We need a short rail for a welded frame that carries 200 kg. Two of these rails, with a cross-piece and the outer rim, form a box round a ball joint.

Distances are from the frame's centre, along the box. The cross-piece's outer face is at 425 mm and the rim's inner face at 550 mm, both square to the rail. Both are tubes 50 mm high and 25 mm wide, with flush tops. The rails' inner faces are 140 mm apart, and a plate is welded between them at the top.

The joint's centre is at 525 mm, 36 mm below the top. Its M12 cap screw, with an 18 mm head, lies across the box and has to be put in and tightened from outside, once the frame is welded and painted. A loose sleeve for the screw, 18.5 mm across, goes in ahead of it by the same way.

One rail takes some 500 N, upright. The frames need 120 rails a year.

The rail closes the box and must let a screw and its sleeve through. It is a 125 mm length of S235 tube, 50 x 25 x 2 mm, sawn square at both ends, so it matches the height of its neighbours and welds flush.

A 20 mm hole goes through both walls, in line with the joint: 100 mm from the inner end and 36 mm below the top. The 18.5 mm sleeve passes with 0.75 mm all round, and the 18 mm screw head with 1 mm. The hole leaves 4 mm of height under it, so I check that section. Its modulus falls from about 3,480 to 2,400 mm³. With 500 N at the hole, the moment is 500 x 100 x 25/125 = 10,000 N mm, which gives 4 MPa.

Both rails get the hole, though the screw needs only one. That keeps them one piece, which fits either side.

The part in CadQuery (millimetres):

```python
"""Middle box side: x runs outward from the frame's centre; y = 0 and z = 0 lie in the middle of the tube, so its top is at z = 25."""

from math import cos, radians
import cadquery as cq

AXIS_X = 357
CRANK_R, PARKED = 205, 35  # parked, the crank hangs this many degrees below level
KNEE_X = AXIS_X + CRANK_R * cos(radians(PARKED))
TUBE_W, TUBE_H, TUBE_WALL, TUBE_R = 25, 50, 2, 2.5
BALL_DROP = 36  # top face to the ball's centre
RIM_IN = 550
BOX_IN = 400
BOX_START = BOX_IN + TUBE_W
ACCESS_D = 20


def frame_tube(start, end, access=False):
    """A sawn tube along x; access: the hole through which the top joint's screw goes in."""
    section = cq.Workplane("YZ", origin=(start, 0, 0))
    bore = (
        section.rect(TUBE_W - 2 * TUBE_WALL, TUBE_H - 2 * TUBE_WALL)
        .extrude(end - start)
        .edges("|X")
        .fillet(TUBE_R - TUBE_WALL)
    )
    tube = section.rect(TUBE_W, TUBE_H).extrude(end - start).edges("|X").fillet(TUBE_R).cut(bore)
    if access:
        hole = (
            cq.Workplane("XZ", origin=(KNEE_X, 0, TUBE_H / 2 - BALL_DROP))
            .circle(ACCESS_D / 2)
            .extrude(TUBE_W, both=True)
        )
        tube = tube.cut(hole)
    return tube


result = frame_tube(BOX_START, RIM_IN, access=True)
```
